- One shaft carries a vacuum pump's five rotors overhung before its bearings, a timing gear and the motor's rotor behind.
- Stations in mm from the last chamber's rear wall, positive toward the motor:
  - lock nut M35 x 1.5, 12 wide, ahead of -221.7
  - Roots rotor, bore 40, to -176.1
  - claw rotors, spacers and shim, bore 45, to 0.86
  - labyrinth bore 55.3, to 32
  - two lip seals for 60, between 44 and 63
  - bearing 50 x 20 from 65.8, then nut M50 x 1.5, 14 wide
  - bearing 30 x 16 from 160
  - gear and oil thrower, bore 30, to 213; nut M30 x 1.5, 12 wide
  - lip seal for 28, 234–241
  - motor rotor, bore 25, 268–348, M8 end screw
- Keys 8 x 7 x 20 at -198.9, -142, -95, -52, -11, 196 and 308; all but the last time the rotors.
- 3,500 rpm, 24 N·m peak, round the clock.
- 1,000 a year.

Stiffness and alignment govern this shaft, not torque. At the motor's keyway about 21 mm of section remains, and 24 N·m gives 16 x 24,000 / (π x 21³) = 13 MPa. The Roots rotor's middle hangs 275 mm ahead of the front bearing's.

I turn it from 42CrMo4, mill the keyways, nitride it and grind the seats. The hard skin resists the lip seals, which rub at π x 0.06 x 58.3 = 11 m/s. The flanks of the rotor and gear keyways are ground in one set-up, because they time the rotors.

For grinding, the tail is held in a centre hole DIN 332 D M8, whose 60 degree cone lies outside the thread and is 12.2 mm wide at the mouth. Of a plain 8.5 mm centre hole, like the nose's, the M8 thread would leave only a rim (8.5 - 8) / 2 = 0.25 mm wide. The thread starts 6 mm deep, so the end screw, which reaches 16 mm in, holds over 16 - 6 = 10 mm.

Diameters step up from the nose, 40, 45, 55 and 60 mm, so the rotors slide on from the front. The 45 mm seat stops 2 mm behind the Roots rotor. The nut's force therefore runs through rotors and spacers to the 55 mm collar, not into that step. Where the 45 mm seat meets that collar, a grinding wheel can't leave a sharp corner, and its radius would hold the shim off the face. That corner therefore has an undercut, cut in at 45 degrees and only 0.5 mm wide on seat and face, and the wheel's corner is dressed to a radius of 0.3 mm, which ends inside it. The front half of the shim still sits on the seat. An undercut 2 mm wide, like those at the bearings, won't do: the shim is only 1 mm thick and would drop (45 - 44.4) / 2 = 0.3 mm into it, but the labyrinth bore clears the shim by just (55.3 - 55) / 2 = 0.15 mm, so it would rub.

Between the bearings the shaft is 47 mm thick, which still lets the M50 nut pass. A 37 mm shoulder locates the rear bearing.

CAD program (build123d, mm):

```python
"""Drive shaft."""

from build123d import *

CHAMBER = {1: 46, 2: 32, 3: 26, 4: 24, 5: 22}  # width of each stage
REAR_GAP, ROOTS_END_PLAY, CLAW_END_PLAY = 0.14, 0.42, 0.38  # cold; shims are chosen and spacers ground to set the rear gap, and the rotors grow forward
ROTOR_W = {n: CHAMBER[n] - (ROOTS_END_PLAY if n == 1 else CLAW_END_PLAY) for n in CHAMBER}
WALL = 18
STACK_Y = 432
STAGE_Y = {n: STACK_Y + sum(CHAMBER[k] + WALL for k in CHAMBER if k > n) for n in CHAMBER}
EXHAUST_L = 52
HOUSING_L = 124
HOUSING_RECESS = 14
BEARING_PROUD = 0.2
CASE_L = 62
HOUSING_Y = STACK_Y - EXHAUST_L
CASE_Y = HOUSING_Y - HOUSING_L
MOTOR_Y = CASE_Y - CASE_L
FRONT_BEARING, REAR_BEARING = (50, 90, 20, 12.4, 15), (30, 62, 16, 9.92, 12)  # 7210 and 7206: bore, outside, width, ball, balls
BEARING_GRIP = 0.02  # m5 seats
SHAFT_SEAL = (60, 80, 8)
MOTOR_SEAL = (28, 40, 7)
ROTOR_NUT, BEARING_NUT, GEAR_NUT = (35, 52, 12), (50, 70, 14), (30, 45, 12)  # fine threads
THREAD_RELIEF = (2.3, 3)
UNDERCUT = (0.6, 2)
COLLAR_UNDERCUT = (0.5, 0.2)  # width on seat and on face, radius in its corners; the wheel's corner is dressed to 0.3
SEAT_PLAY = 0.02
CENTRE_HOLE = ((4.25, 0), (2, 3.9), (2, 7.7), (0, 8.9))  # DIN 332 A 4 x 8.5: radius, depth
TAIL_CENTRE = ((6.1, 0), (4.2, 3.3), (4.2, 6), (0, 6))  # cone and counterbore of DIN 332 D M8, outside the thread
ROOTS_BORE, CLAW_BORE, COLLAR_D, COLLAR_END, SHIM_T = 40, 45, 55, 34, 1
WAIST_D, REAR_SHOULDER = 47, (37, 12)
ROTOR_BORE = {n: ROOTS_BORE if n == 1 else CLAW_BORE for n in CHAMBER}
KEY_SUNK = 4
KEYWAY_FILLET = 0.2
FRONT_BEARING_Z = EXHAUST_L + HOUSING_RECESS - BEARING_PROUD
HUB_Z = EXHAUST_L + HOUSING_L
REAR_BEARING_Z = HUB_Z - REAR_BEARING[2]
ROTOR_Z = {n: STACK_Y - STAGE_Y[n] - REAR_GAP - ROTOR_W[n] / 2 for n in CHAMBER}
ROTOR_NUT_Z = ROTOR_Z[1] - ROTOR_W[1] / 2
GEAR_KEY_Z = 196
GEAR_NUT_Z = 213
CORE_Z = 30
CORE_L = 80
MOTOR_SEAT_D = 25
G18, G14 = 9.73, 13.16  # G1/8 and G1/4
PITCH = {3: 0.5, 4: 0.7, 5: 0.8, 6: 1, 8: 1.25, 10: 1.5, 12: 1.75, 16: 2, G18: 0.907, G14: 1.337}
TAP_DEPTH = {4: 7, 5: 13, 6: 13, 8: 16, 10: 19, 12: 22, G18: 8, G14: 13}  # of blind threads
X, Y, Z = Vector(1, 0, 0), Vector(0, 1, 0), Vector(0, 0, 1)
CUT = Mode.SUBTRACT


def section_plane(axis, at):
    """The sketch plane square to an axis: (y, z) for x, (x, z) for y, (x, y) for z."""
    return {"x": Plane.YZ.offset(at), "y": Plane.XZ.offset(-at), "z": Plane.XY.offset(at)}[axis]


def push(sketch, axis, start, end, mode=Mode.ADD):
    """Extrudes a sketch along an axis."""
    way = {"x": X, "y": Y, "z": Z}[axis] * (end - start)
    add([Solid.extrude(section_plane(axis, start).from_local_coords(face), way) for face in sketch.faces()], mode=mode)


def outline(*corners):
    """A sketch through corners (u, v), or (u, v, radius) for rounded ones."""
    with BuildSketch() as sketch:
        Polygon(*[corner[:2] for corner in corners], align=None)
        for u, v, radius in (corner for corner in corners if len(corner) == 3):
            fillet(sketch.vertices().sort_by_distance((u, v, 0))[0], radius)
    return sketch.sketch


def slots(length, width, *places, angle=0):
    with BuildSketch() as sketch, Locations(*(places or [(0, 0)])):
        SlotOverall(length, width, rotation=angle)
    return sketch.sketch


def turn(*profile, mode=Mode.ADD):
    """Revolves corners (r, z) about z."""
    revolve(Plane.XZ * outline(*profile), Axis.Z, mode=mode)


def drill(d, depth, way, *mouths):
    add([Solid.make_cylinder(d / 2, depth, Plane(mouth, z_dir=way)) for mouth in mouths], mode=CUT)


def tap(d, way, *mouths, depth=None):
    """Blind threads, drilled three pitches deeper."""
    depth = depth or TAP_DEPTH[d]
    drill(d, depth, way, *mouths)
    drill(round(d - PITCH[d], 1), depth + 3 * PITCH[d], way, *mouths)


MOTOR_ROTOR_Z = STACK_Y - MOTOR_Y + CORE_Z
SHAFT_TAIL_Z = MOTOR_ROTOR_Z + CORE_L - 1
SHAFT_NOSE_Z, BEARING_NUT_Z = ROTOR_NUT_Z - ROTOR_NUT[2] - 2, FRONT_BEARING_Z + FRONT_BEARING[2]
SQUARE, THREAD_START, SEAT_START, ROTOR_START, SEAL_START = (0, 0), (1, 1), (0.3, 1), (0.6, 2), (2, 5)  # chamfers: off the radius, length; the last to DIN 3760
DRIVEN_SHAFT = [
    ("thread", ROTOR_NUT[0], ROTOR_NUT_Z + 1, THREAD_START, THREAD_START),
    ("relief", ROTOR_NUT[0] - THREAD_RELIEF[0], ROTOR_NUT_Z + 1 + THREAD_RELIEF[1], SQUARE, SQUARE),
    ("seat", ROOTS_BORE - SEAT_PLAY, ROTOR_NUT_Z + ROTOR_W[1] + 2, ROTOR_START, SQUARE),  # Roots rotor
    ("seat", CLAW_BORE - SEAT_PLAY, SHIM_T - REAR_GAP, ROTOR_START, SQUARE),  # claws and spacers
    ("seat", COLLAR_D, COLLAR_END, SEAT_START, SQUARE),  # labyrinth
    ("seat", SHAFT_SEAL[0], FRONT_BEARING_Z, SEAL_START, SQUARE),  # gas seal and oil seal
    ("relief", FRONT_BEARING[0] - UNDERCUT[0], FRONT_BEARING_Z + UNDERCUT[1], SQUARE, SQUARE),
    ("seat", FRONT_BEARING[0] + BEARING_GRIP, BEARING_NUT_Z - 2, SQUARE, SEAT_START),
    ("relief", BEARING_NUT[0] - THREAD_RELIEF[0], BEARING_NUT_Z - 2 + THREAD_RELIEF[1], SQUARE, SQUARE),
    ("thread", BEARING_NUT[0], BEARING_NUT_Z + BEARING_NUT[2] + 2, THREAD_START, THREAD_START),
    ("plain", WAIST_D, REAR_BEARING_Z - REAR_SHOULDER[1], SQUARE, THREAD_START),
    ("plain", REAR_SHOULDER[0], REAR_BEARING_Z, SQUARE, SQUARE),
    ("relief", REAR_BEARING[0] - UNDERCUT[0], REAR_BEARING_Z + UNDERCUT[1], SQUARE, SQUARE),
    ("seat", REAR_BEARING[0] + BEARING_GRIP, HUB_Z - 1, SQUARE, SEAT_START),
    ("relief", REAR_BEARING[0] - UNDERCUT[0], HUB_Z - 1 + UNDERCUT[1], SQUARE, SQUARE),
    ("seat", REAR_BEARING[0] - SEAT_PLAY, GEAR_NUT_Z - 0.5, SQUARE, SQUARE),  # gear and thrower
    ("relief", GEAR_NUT[0] - THREAD_RELIEF[0], GEAR_NUT_Z - 0.5 + THREAD_RELIEF[1], SQUARE, SQUARE),
    ("thread", GEAR_NUT[0], GEAR_NUT_Z + GEAR_NUT[2] + 1, THREAD_START, THREAD_START),
]
DRIVE_SHAFT = [
    *DRIVEN_SHAFT,
    ("seat", MOTOR_SEAL[0], MOTOR_ROTOR_Z, SQUARE, SEAT_START),  # the seal goes on over a tapered sleeve, which covers keyway and shoulder
    ("relief", MOTOR_SEAT_D - UNDERCUT[0], MOTOR_ROTOR_Z + UNDERCUT[1], SQUARE, SQUARE),
    ("seat", MOTOR_SEAT_D - SEAT_PLAY, SHAFT_TAIL_Z, SQUARE, ROTOR_START),  # motor rotor
]
DRIVEN_KEYS = [*((ROTOR_Z[n], ROTOR_BORE[n]) for n in CHAMBER), (GEAR_KEY_Z, REAR_BEARING[0])]  # station, diameter
DRIVE_KEYS = [*DRIVEN_KEYS, (MOTOR_ROTOR_Z + CORE_L / 2, MOTOR_SEAT_D)]
END_SCREW_DEPTH = 19


def shaft_profile(lengths):
    corners, start = [], SHAFT_NOSE_Z
    for _, d, end, (front_drop, front_l), (rear_drop, rear_l) in lengths:
        corners += [(d / 2 - front_drop, start), (d / 2, start + front_l), (d / 2, end - rear_l), (d / 2 - rear_drop, end)]
        start = end
    return list(dict.fromkeys(corners))


def collar_undercut():
    """Cut in at 45 degrees where the claws' seat meets the collar, so that the shim lies flat on the collar's face."""
    r, z, (width, corner) = (CLAW_BORE - SEAT_PLAY) / 2, SHIM_T - REAR_GAP, COLLAR_UNDERCUT
    turn((r + width, z - 2 * width), (r + 2 * width, z - width), (r, z + width, corner), (r - width, z, corner), mode=CUT)


def keyway(z):
    return slots(PARALLEL_KEY_L, PARALLEL_KEY_B, (0, z), angle=90)


def shaft(lengths, keys):
    tail = lengths[-1][2]
    with BuildPart() as key_seat:
        push(keyway(0), "y", -KEY_SUNK, KEY_SUNK)
        fillet(key_seat.faces().sort_by(Axis.Y)[0].edges(), KEYWAY_FILLET)
    with BuildPart() as part:
        turn(*[(r, SHAFT_NOSE_Z + depth) for r, depth in CENTRE_HOLE[::-1]], *shaft_profile(lengths), *[(r, tail - depth) for r, depth in TAIL_CENTRE])
        with Locations(*[(0, d / 2, z) for z, d in keys]):
            add(key_seat.part, mode=CUT)
    return part.part


PARALLEL_KEY_B = 8  # width
PARALLEL_KEY_L = 20  # length over the round ends

with BuildPart() as part:
    add(shaft(DRIVE_SHAFT, DRIVE_KEYS))
    collar_undercut()
    tap(8, -Z, (0, 0, SHAFT_TAIL_Z), depth=END_SCREW_DEPTH)

result = part.part
```
